This moving plate joins the guide shafts and piston rod of a pneumatic slide and carries a 9 kg tool with M6 threads on a 50 mm square and 9 mm centring sleeves. In mm from the bed, which it must not touch, and from the shafts' plane, 20 mm shafts end at (17, 0) and (83, 0), each held by an M10 screw with a 16 x 6 mm head and 20 kN of preload. The rod at (50, -10) pushes with 643 N through a 15 x 2 mm washer and pulls through an 8.4 mm sleeve, 5.1 mm long, with a 15 x 2.5 mm flange and a screw head 5 mm high; it must be free to find its own line. Hardened pads, 11.03 mm across and 7 mm thick, take the end blows, at most 1570 N, at (100, ±23). Both long edges must also take attachments, with M6 threads and recesses for 9 mm sleeves at 21, 71 and 83.5 mm from the bed. Yearly need: 300.

I mill the plate from 6061-T6 bar, 105 x 65 x 15 mm, and anodise it. Its lower edge starts 3 mm from the bed plane.

The shafts sit in 20.01 mm seats, 5 mm deep, bored as a pair because their spacing must match the guides. The M10 heads sink 6 mm, flush with the tool face, and clamp a 4 mm web.

At the rod, a 2 mm recess inside and an 8 mm pocket outside leave a 5 mm web with a 9 mm hole. The sleeve then floats 0.3 mm sideways and 0.1 mm endways, and its screw head stays 0.4 mm below the tool face.

Tool screws enter from the body side through 6.6 mm holes, into the tool's own threads. Sleeve recesses 2 mm deep locate it.

The pads press into 11 mm holes, 6 mm deep. A 4 mm hole behind each lets a fitter drive a worn pad out.

CAD program (FreeCAD, mm):

```python
"""Front plate."""

import math
import FreeCAD as App
import Part
from FreeCAD import Vector

CENTRE_Y, SHAFT_PITCH, ROD_DROP = 50, 66, 10
SHAFTS = [(CENTRE_Y + side * SHAFT_PITCH / 2, 0) for side in (-1, 1)]
ROD = (CENTRE_Y, -ROD_DROP)
FRONT, REAR = 1, -1
EDGE, BREAK = 0.5, 0.3
DRILL_POINT = 140
M6 = (6, 1)
CLEAR_M6, CLEAR_M10, HEAD_ROOM_M6, HEAD_ROOM_M10 = 6.6, 10.5, 11, 17
SLEEVE_D, SLEEVE_DEPTH = 9, 2  # H7 recess for a 9 mm centring sleeve
MOUNT_TAPPED, MOUNT_DRILLED = 12, 15
GRID_ROWS = 50
FITTINGS = [(100, side * 23) for side in (1, -1)]
PLATE_T, PLATE_W, PLATE_H, PLATE_SETBACK = 15, 105, 65, 3
TOOL_Y, TOOL_SUNK = 38.5, 4
TOOL_HOLES = [(TOOL_Y + a * GRID_ROWS / 2, b * GRID_ROWS / 2) for a in (-1, 1) for b in (-1, 1)]
PLATE_HOLES_Y = [21, 71, 83.5]
SEAT_D, SEAT_DEPTH, SHAFT_SCREW_SUNK = 20.01, 5, 6  # H7 seats for the shafts
COUPLING_HOLE_D = 9
COUPLING_ROOM_D, COUPLING_SUNK = 16, 8
PAD_D = 11
PAD_SUNK = 6
KNOCK_OUT_D = 4
THRUST_T = 2


def half_section(steps):
    """The section to revolve about z, through (diameter, z) corners."""
    points = [Vector(d / 2, 0, z) for d, z in steps]
    return Part.Face(Part.makePolygon(points + points[:1]))


def tap_drill(thread):
    return round(thread[0] - thread[1], 1)


def point_length(d):
    return d / 2 / math.tan(math.radians(DRILL_POINT / 2))


def mouth(d, lead=BREAK, depth=0):
    """The chamfered start of a hole, as (diameter, depth) steps."""
    return [(d + 2 * lead, depth), (d, depth + lead)]


def way_out(d, depth, lead=BREAK):
    """The chamfered end of a through hole."""
    return [(d, depth - lead), (d + 2 * lead, depth)]


def drilled(d, depth):
    """The end of a blind hole, with the drill's point."""
    return [(d, depth), (0, depth + point_length(d))]


def tapped(thread, length, depth):
    """A blind thread and the tap drill's hole below it."""
    return [(thread[0], length), (tap_drill(thread), length), *drilled(tap_drill(thread), depth)]


def holes(body, places, steps):
    """Cuts a stepped hole, given as (diameter, depth) corners, below each place."""
    corners = [(0, steps[0][1]), *steps] + ([(0, steps[-1][1])] if steps[-1][0] else [])
    section = half_section([(d, -depth) for d, depth in corners])
    hole = section.revolve(Vector(0, 0, 0), Vector(0, 0, 1), 360)
    return body.cut([hole.transformed(place.toMatrix()) for place in places])


def on_end(x, way, points):
    """Places (y, z) on a face that looks along the travel."""
    turn = App.Rotation(Vector(0, 1, 0), 90 * way)
    return [App.Placement(Vector(x, y, z), turn) for y, z in points]


def on_edges(height, points):
    """Places (x, y) on the top face, and the same ones underneath."""
    return [
        App.Placement(Vector(x, y, side * height / 2), App.Rotation(Vector(1, 0, 0), 90 - 90 * side))
        for side in (1, -1)
        for x, y in points
    ]


SLEEVE_RECESS = [*mouth(SLEEVE_D), (SLEEVE_D, SLEEVE_DEPTH)]
MOUNT_HOLE = [*SLEEVE_RECESS, (M6[0], SLEEVE_DEPTH), *tapped(M6, MOUNT_TAPPED, MOUNT_DRILLED)]


def end_plate(way):
    """The plate without its washer recess. x = 0 is the face toward the body, y = 0 the bed and z = 0 the shafts' plane."""
    outside = way * PLATE_T
    near, far, top = PLATE_SETBACK, PLATE_SETBACK + PLATE_W, PLATE_H / 2
    outline = [
        Vector(0, near + EDGE, -top),
        Vector(0, far - EDGE, -top),
        Vector(0, far, -top + EDGE),
        Vector(0, far, top - EDGE),
        Vector(0, far - EDGE, top),
        Vector(0, near + EDGE, top),
        Vector(0, near, top - EDGE),
        Vector(0, near, -top + EDGE),
    ]
    plate = Part.Face(Part.makePolygon(outline + outline[:1])).extrude(Vector(outside, 0, 0))
    plate = plate.makeChamfer(EDGE, [e for e in plate.Edges if e.BoundBox.XLength < EDGE])
    plate = holes(plate, on_end(0, -way, SHAFTS), [*mouth(SEAT_D), (SEAT_D, SEAT_DEPTH)])
    plate = holes(plate, on_end(outside, way, SHAFTS), [*mouth(HEAD_ROOM_M10), (HEAD_ROOM_M10, SHAFT_SCREW_SUNK), *mouth(CLEAR_M10, BREAK, SHAFT_SCREW_SUNK), (CLEAR_M10, PLATE_T)])
    plate = holes(plate, on_end(outside, way, [ROD]), [*mouth(COUPLING_ROOM_D), (COUPLING_ROOM_D, COUPLING_SUNK), *mouth(COUPLING_HOLE_D, BREAK, COUPLING_SUNK), (COUPLING_HOLE_D, PLATE_T)])
    plate = holes(plate, on_end(0, -way, TOOL_HOLES), [*mouth(HEAD_ROOM_M6), (HEAD_ROOM_M6, TOOL_SUNK), (CLEAR_M6, TOOL_SUNK), (CLEAR_M6, PLATE_T)])  # for DIN 7984 M6
    plate = holes(plate, on_end(outside, way, TOOL_HOLES), SLEEVE_RECESS)  # centring sleeves locate the tool
    plate = holes(plate, on_end(0, -way, FITTINGS), [*mouth(PAD_D), (PAD_D, PAD_SUNK), (KNOCK_OUT_D, PAD_SUNK), *way_out(KNOCK_OUT_D, PLATE_T)])
    plate = holes(plate, on_edges(PLATE_H, [(outside / 2, y) for y in PLATE_HOLES_Y]), MOUNT_HOLE)
    return plate


plate = end_plate(FRONT)
plate = holes(plate, on_end(0, REAR, [ROD]), [*mouth(COUPLING_ROOM_D), (COUPLING_ROOM_D, THRUST_T), *mouth(COUPLING_HOLE_D, BREAK, THRUST_T)])  # for the thrust washer

result = plate.removeSplitter()
Part.show(result)
```
